- Fixed end stop for a vertical ram: it carries two buffers, one facing up and one down, which dogs on the ram strike at the ends of its stroke.
- Datum: the upright carriage plate on which it stands.
- In that plate: two holes for M8, one 30 mm above the other, screwed from behind; the screws reach 19 mm past the face.
- Buffers: 30 mm diameter on M8 studs 10 mm long, axes vertical, 46 mm from the plate.
- The ram's back passes 65 mm from the plate. A rack's edge runs 20 mm to one side of the centre line.
- Load: 7.5 kN on either buffer, if the drive runs in at its peak.
- 24 a year, inside a closed carriage with oil about.

The load sits 46 mm off the plate, so the block is mainly a short, stiff lever: 7.5 kN x 46 mm = 345 Nm.

A length of C45 bar, 32 x 60 mm, is sawn to 62 mm, drilled, tapped and blackened. The 60 mm side stands upright, which gives 345,000 / (32 x 60² / 6) = 18 MPa at the foot. Tilting about its edge, the block pulls the farther screw with about 7 kN, which an M8 of class 10.9 carries.

Standing 62 mm out, it leaves 3 mm to the ram. Its width of 32 mm leaves 4 mm to the rack.

The two base threads are 22 mm deep. The buffer threads are 13 mm deep and enter from top and bottom, well beyond the ends of the base holes. The block is symmetrical, so it cannot be fitted upside down.

The model, in FreeCAD:

```python
"""Lift stop, drawn lying: the upright carriage plate is the plane z = 0, Z points to the ram, and Y is up once it is fitted."""

import FreeCAD as App
import Part
from FreeCAD import Vector

Y = Vector(0, 1, 0)
Z = Vector(0, 0, 1)


def pair(half, middle=0):
    return (middle - half, middle + half)


def grid(xs, ys):
    return [(x, y) for x in xs for y in ys]


LIFT_STOP = (32, 60, 62)
STOP_BOLTS = grid((0,), pair(15))
LIFT_BUFFER_OUT = 46


def drill(shape, spots, way, diameter, depth):
    """Plain or tapped holes; a thread is drawn at its major diameter."""
    return shape.cut([Part.makeCylinder(diameter / 2, depth, spot, way) for spot in spots])


def make_lift_stop():
    width, depth, height = LIFT_STOP
    part = Part.makeBox(width, depth, height, Vector(-width / 2, -depth / 2, 0))
    part = drill(part, [Vector(x, y, 0) for x, y in STOP_BOLTS], Z, 8, 22)
    for hand in (-1, 1):
        part = drill(part, [Vector(0, hand * depth / 2, LIFT_BUFFER_OUT)], Y * -hand, 8, 13)
    return part


result = make_lift_stop()
Part.show(result)
```
